This is the fixed frame of a propeller motor. It bolts to the aircraft, carries the wound core outside and the bearings inside. Heights are from the mounting face, along the shaft.

- Aircraft: four M4 screws, 36 mm circle, 8 mm of thread.
- Bearings 10 × 22 × 6, radial clearance C4: one at 12 to 18, entered from the rear; two at 29.5 to 41.5, entered from the front. Outer rings seat at 18 and 29.5.
- Core: 48.1 mm bore, resting at 16.5, keyed by a 2 × 10 mm pin centred 24 mm out, in line with one screw.
- Room: forward of 11.2 stay within 50.4 mm diameter, and forward of 31 within 25.9. Overall 90 mm.
- Three 3.6 mm leads with 5.6 mm splices pass from the winding to the rear and leave sideways, ahead of the mounting face.
- Cooling air must reach the winding.
- Loads: 4.5 N m; 195 N forward, 145 N back. Outdoors, as light as possible.
- 1,500 a year.

The frame must be light and hold three bearings in line, so it is 7075-T6 bar with all three seats turned in one chucking. It is then milled from both sides and anodised, with the bearing seats masked, as a 10 μm coat would narrow them by about 10 μm.

The seats are 21.98 mm for a press fit. The way in to the rear one is 22.1, so that bearing slides to its seat. A shoulder of 20 mm bore takes thrust on both sides. The front tube is 25.6 mm outside, leaving a 1.8 mm wall.

Four arms, 9 mm wide, take the screws, each loaded with 4.5 / (4 × 0.018) = 63 N. They stay that wide up to 13 mm, so the tapped holes, drilled 10.5 mm deep, end in metal. Above them, 3 mm spokes carry the core's seat and leave ducts for air and leads. Windows between the arms open into these ducts, with broken outer edges for the leads.

The disc's floor is only 1.2 mm thick, stiffened by 24 fins 3 mm high. Two rings of 1.5 mm vents between them feed air to the coils.

The part in build123d (millimetres):

```python
"""Base."""

from math import asin, degrees, radians, tan
from build123d import *

EDGE = 0.3  # broken edges and small lead-ins
LEAD_IN = 0.5
DRILL_POINT = 140
BEARING_D = 22
BEARING_W = 6
BEARING_SEAT_D = BEARING_D - 0.02  # N7: of the 14 to 29 um of C4 it takes 6, and 9 at -20 C
BEARING_WAY_D = BEARING_D + 0.1  # the rear bearing slides down to its seat
REAR_BEARING_AT = 12
FRONT_BEARING_AT = 29.5  # first of the pair at the propeller end
ARMS, CROSS_D, ARM_W, HUB_D = 4, 44, 9, 26
CROSS_H = 6.5
ARM_TIP_R, ARM_ROOT_R, CROSS_CHAMFER = 3, 3.5, 0.4
MOUNT_PCD, MOUNT_M, MOUNT_PITCH, MOUNT_SINK_D = 36, 4, 0.7, 4.7
MOUNT_THREAD_L, MOUNT_DRILL_L = 8, 10.5
WINDOW_D, WINDOW_R = 42.4, 4
WINDOW_FROM = degrees(asin((ARM_W / 2 + WINDOW_R) / (WINDOW_D / 2 - WINDOW_R)))  # where its outer arc begins
WINDOW_ARC = 360 / ARMS - 2 * WINDOW_FROM
WINDOW_CORNER_ARC = 65  # its broken edge runs so far round each corner, short of the arm
DISC_D, FINS, FIN_T, FIN_BEVEL, FIN_BLEND = 79.2, 24, 1.1, 1.8, 1
FIN_H, FLOOR_T = 3, 1.2
POCKET_D, POCKET_R = 45.6, 2.2
VENT_PCDS, VENT_W, VENT_MARGIN = (55.4, 67.6), 1.5, 0.1
FLOOR_AT = CROSS_H + FIN_H
DISC_AT = FLOOR_AT + FLOOR_T
SEAT_D, SEAT_SHOULDER_D, SEAT_WALL, SEAT_AT, SEAT_END_AT = 48, 50, 1.3, 16.5, 30.5
SPOKE_W, SPOKE_R, SPOKE_AT = 3, 3.5, 13
DUCT_D = SEAT_D - 2 * SEAT_WALL
TUBE_D, TUBE_SHOULDER_D = 25.6, 20
TUBE_END_AT = FRONT_BEARING_AT + 2 * BEARING_W
PIN_L = 10
NOTCH_D = 2.1
HANGING = (Align.CENTER, Align.CENTER, Align.MAX)


def half_section(*corners):
    """The section of a turned piece, from corners (diameter, z) or (diameter, z, blend radius)."""
    with BuildSketch(Plane.XZ) as section:
        with BuildLine():
            Polyline(*[(d / 2, z) for d, z, *_ in corners], close=True)
        make_face()
        for d, z, *blend in corners:
            if blend:
                fillet(section.vertices().sort_by_distance((d / 2, z))[0], *blend)
    return section.sketch


def bay(inner_d, outer_d, ribs, rib_t, inner_r, outer_r=0):
    """The room between the radial rib on the x axis and the next one."""
    with BuildSketch() as room:
        Circle(outer_d / 2)
        Circle(inner_d / 2, mode=Mode.SUBTRACT)
        with Locations((0, rib_t / 2)):
            Rectangle(2 * outer_d, outer_d, align=(Align.CENTER, Align.MIN), mode=Mode.INTERSECT)
        with Locations(Rot(0, 0, 360 / ribs) * Pos(0, -rib_t / 2)):
            Rectangle(2 * outer_d, outer_d, align=(Align.CENTER, Align.MAX), mode=Mode.INTERSECT)
        fillet(room.vertices().sort_by_distance((0, 0))[:2], inner_r)
        if outer_r:
            fillet(room.vertices().sort_by_distance((0, 0))[-2:], outer_r)
    return room.sketch


def cross_outline():
    with BuildSketch() as cross:
        Rectangle(2 * CROSS_D, ARM_W)
        Rectangle(ARM_W, 2 * CROSS_D)
        Circle(CROSS_D / 2, mode=Mode.INTERSECT)
        Circle(HUB_D / 2)
        for end, radius in ((slice(2 * ARMS), ARM_ROOT_R), (slice(-2 * ARMS, None), ARM_TIP_R)):
            flanks = cross.vertices().filter_by(lambda v: min(abs(v.X), abs(v.Y)) > ARM_W / 4)
            fillet(flanks.sort_by_distance((0, 0))[end], radius)
    return cross.sketch


def window_outline():
    return bay(HUB_D, WINDOW_D, ARMS, ARM_W, ARM_ROOT_R, WINDOW_R)


def duct_outline():
    return bay(HUB_D, DUCT_D, ARMS, SPOKE_W, SPOKE_R, SPOKE_R)


def fin_pocket_outline():
    return bay(POCKET_D, DISC_D + 10, FINS, FIN_T, POCKET_R)


def vent_angles(pcd):
    """Where the centre line of a vent begins and ends between two fins."""
    start = degrees(asin((FIN_T + 2 * VENT_MARGIN + VENT_W) / pcd))
    return start, 360 / FINS - start


def point_l(d):
    """Length of a drill's point."""
    return d / 2 / tan(radians(DRILL_POINT / 2))


def tapped_hole(m, pitch, thread_l, drill_l, sink_d):
    """What drill, countersink and tap take out, from z = 0 upward."""
    core = m - pitch
    with BuildPart() as hole:
        revolve(half_section((0, 0), (sink_d, 0), (m, (sink_d - m) / 2), (m, thread_l), (core, thread_l),
                             (core, drill_l), (0, drill_l + point_l(core))), Axis.Z)
    return hole.part


def fin_top():
    """The edge of a fin, from the cross to the rim."""
    return [(0, CROSS_H), (DISC_D - 2 * FIN_BEVEL, CROSS_H, FIN_BLEND), (DISC_D, FLOOR_AT)]


def window_bevel(d):
    return half_section((d + 2 * EDGE, CROSS_H), (d - 2 * EDGE, CROSS_H + 2 * EDGE), (d - 2 * EDGE, CROSS_H))


with BuildPart() as base:
    # cross mount
    extrude(cross_outline(), CROSS_H)
    chamfer(base.edges().group_by(Axis.Z)[0], CROSS_CHAMFER)
    # disc, stator seat and bearing tube
    revolve(half_section(
        *fin_top(), (DISC_D, DISC_AT),
        (SEAT_SHOULDER_D, DISC_AT), (SEAT_SHOULDER_D, SEAT_AT), (SEAT_D, SEAT_AT),
        (SEAT_D, SEAT_END_AT - LEAD_IN), (SEAT_D - 2 * LEAD_IN, SEAT_END_AT), (TUBE_D, SEAT_END_AT),
        (TUBE_D, TUBE_END_AT - EDGE), (TUBE_D - 2 * EDGE, TUBE_END_AT), (0, TUBE_END_AT)), Axis.Z)
    # bearing seats on both sides of one shoulder
    revolve(half_section(
        (0, 0), (BEARING_WAY_D + 2 * EDGE, 0), (BEARING_WAY_D, EDGE), (BEARING_WAY_D, REAR_BEARING_AT - EDGE),
        (BEARING_SEAT_D, REAR_BEARING_AT), (BEARING_SEAT_D, REAR_BEARING_AT + BEARING_W),
        (TUBE_SHOULDER_D, REAR_BEARING_AT + BEARING_W), (TUBE_SHOULDER_D, FRONT_BEARING_AT),
        (BEARING_SEAT_D, FRONT_BEARING_AT), (BEARING_SEAT_D, TUBE_END_AT - EDGE), (BEARING_SEAT_D + 2 * EDGE, TUBE_END_AT),
        (0, TUBE_END_AT)), Axis.Z, mode=Mode.SUBTRACT)
    # windows
    with BuildSketch(Plane.XY.offset(CROSS_H)):
        with PolarLocations(0, ARMS):
            add(window_outline())
    extrude(amount=SPOKE_AT - CROSS_H, mode=Mode.SUBTRACT)
    # their outer edges are broken for the leads
    for place in PolarLocations(0, ARMS, WINDOW_FROM):
        revolve(place * window_bevel(WINDOW_D), Axis.Z, WINDOW_ARC, mode=Mode.SUBTRACT)
        for angle, start in ((0, -WINDOW_CORNER_ARC), (WINDOW_ARC, 0)):
            corner = place * Rot(0, 0, angle) * Pos(WINDOW_D / 2 - WINDOW_R, 0) * Rot(0, 0, start)
            revolve(corner * window_bevel(2 * WINDOW_R), corner.z_axis, WINDOW_CORNER_ARC, mode=Mode.SUBTRACT)
    # air ducts between the spokes
    with BuildSketch(Plane.XY.offset(SPOKE_AT)):
        with PolarLocations(0, ARMS):
            add(duct_outline())
    extrude(amount=SEAT_END_AT - SPOKE_AT, mode=Mode.SUBTRACT)
    # pockets between the fins
    with BuildSketch(Plane.XY.offset(CROSS_H)):
        with PolarLocations(0, FINS):
            add(fin_pocket_outline())
    extrude(amount=FIN_H, mode=Mode.SUBTRACT)
    # two rings of vents
    with BuildSketch(Plane.XY.offset(FLOOR_AT)):
        for pcd in VENT_PCDS:
            start, end = vent_angles(pcd)
            with PolarLocations(0, FINS):
                SlotArc(Edge.make_circle(pcd / 2, start_angle=start, end_angle=end), VENT_W)
    extrude(amount=FLOOR_T, mode=Mode.SUBTRACT)
    # mounting threads
    with PolarLocations(MOUNT_PCD / 2, ARMS):
        add(tapped_hole(MOUNT_M, MOUNT_PITCH, MOUNT_THREAD_L, MOUNT_DRILL_L, MOUNT_SINK_D), mode=Mode.SUBTRACT)
    # groove for the stator pin
    with Locations((SEAT_D / 2, 0, SEAT_END_AT)):
        Cylinder(NOTCH_D / 2, PIN_L, align=HANGING, mode=Mode.SUBTRACT)

result = base.part
```
